- Loose shelf for a cabinet bay 770 mm wide and 380 mm deep.
- It rests on four steel pins, 5 mm in diameter, which stand 8.5 mm out of the side walls. They are 37 and 343 mm behind the cabinet's front edge.
- Each pin has a collar against the wall, 7 mm across and 1.5 mm thick.
- Load: 300 N, spread evenly. It should sag no more than 5 mm when new.
- A user who drags things forward must not pull it off its pins, yet must be able to lift it off without tools.
- Files 320 mm high stand above and below, so height is precious.
- Dry room, wiped with a damp cloth; the front edge is seen.
- 3,000 a year.

Spanning about 760 mm, an 18 mm MDF board 360 deep sags 5 × 300 × 760³ / (384 × 2,700 × 360 × 18³/12) = 3.6 mm under the load, and 0.4 more under its own weight. That holds when new. A full load left for years can double or treble it, which I accept for a plain shelf without a rail.

The shelf is 766 mm long. The 2 mm at each end clears the pins' collars by 0.5.

Four notches in the underside, 6 wide, 10 long and 5 deep, drop over the pins and stop the shelf from sliding forward. Since they are as deep as the pins are thick, the pins' shanks take no height from the files below.

The board is bought with white melamine faces and routed underside up. The front is cut 1 mm short for an edge band.

The model, in CadQuery:

```python
"""Wide shelf.

x runs from the bay's left wall, z up from the shelf's top face, and y back from the front of the shelf's edge band,
which stands 18 mm behind the cabinet's front edge.
"""

import cadquery as cq

WIDE_BAY = 770
BAY_D = 380
BOARD = 18
BAND_T = 1
SHELF_D = 360
SHELF_SETBACK = 18
SHELF_PLAY = 2
ROW = 37
NOTCH_L, NOTCH_W, NOTCH_H = 10, 6, 5  # the pins lie in notches, so that a shelf can't be dragged off them
PIN_Y = (ROW, BAY_D - ROW)
NOTCH_Y = [y - SHELF_SETBACK for y in PIN_Y]

bay = WIDE_BAY

notches = (
    cq.Workplane("XY", origin=(0, 0, -BOARD))
    .pushPoints([(x, y) for x in (SHELF_PLAY, bay - SHELF_PLAY) for y in NOTCH_Y])
    .slot2D(2 * NOTCH_L, NOTCH_W)
    .extrude(NOTCH_H)
)

shelf = (
    cq.Workplane("XY", origin=(SHELF_PLAY, BAND_T, -BOARD))
    .box(bay - 2 * SHELF_PLAY, SHELF_D - BAND_T, BOARD, centered=False)
    .cut(notches)
)

result = shelf
```
